A mecanum wheel's free roller needs a rigid middle that turns on a fixed 6 mm hardened axle and carries a moulded TPU tread, 28 mm across at its middle and 20.8 mm at its ends. The axle is held by two lugs 75 mm apart. At each end stand a needle bearing of 10 mm outside diameter and 9 mm length, and a plastic thrust washer 14 mm across and 2.5 mm thick that runs against the lug; end play should be about 1 mm. One roller can carry 930 N, and the tread must not creep along or peel off. Wet bathroom floors are normal. With 48 in a chair, 960 are made a year.

Made from drawn 6061 tube, 17 mm outside and 8 mm inside, the core needs turning only at its ends and grooves. The 8 mm bore clears the axle all the way.

Its length is 72 mm. Each washer is pressed 1.5 mm deep and stands out 1 mm, so 75 − 74 leaves the 1 mm of play. Behind the washers lie the bearing seats, bored to 9.98 mm for a press fit in light metal. Sitting this close to the lugs, the bearings keep the bending of the thin axle small: their centres are 7.5 mm from the lug faces.

Two grooves, 3 mm wide and 1 mm deep, key the tread against sliding. They are centred 22 mm from the middle, inboard of the bearing seats, which start at 25.5 mm. A groove over a seat would leave 2.5 mm of wall; here both keep 3.5 mm.

The model, in CadQuery:

```python
"""Roller core."""

import cadquery as cq

SIDES = (1, -1)  # the core's two ends, along z
LEAD_IN = 0.3
ROLLER_L = 72
CORE_D, CORE_BORE, CORE_GROOVE = 17, 8, (22, 3, 15)  # the grooves that key the tread: from the middle, width, root diameter
BEARING_D = 10
BEARING_W = 9
SHIM_SEAT = (13.92, 1.5)
BEARING_SEAT = BEARING_D - 0.02


def tread_keys():
    at, width, root = CORE_GROOVE
    return (
        cq.Workplane("XY")
        .pushPoints([(0, 0)])
        .circle(CORE_D)
        .circle(root / 2)
        .extrude(width / 2, both=True)
        .translate((0, 0, at))
    )


part = cq.Workplane("XY").cylinder(ROLLER_L, CORE_D / 2).faces(">Z").workplane().hole(CORE_BORE)

for s in SIDES:
    end = ">Z" if s > 0 else "<Z"
    part = part.faces(end).workplane(origin=(0, 0, 0)).hole(*SHIM_SEAT)
    part = (
        part.faces(end)
        .workplane(offset=-SHIM_SEAT[1], origin=(0, 0, 0))
        .cskHole(BEARING_SEAT, BEARING_SEAT + 2 * LEAD_IN, 90, depth=BEARING_W)
    )

keys = tread_keys()
part = part.cut(keys).cut(keys.mirror("XY"))

result = part
```
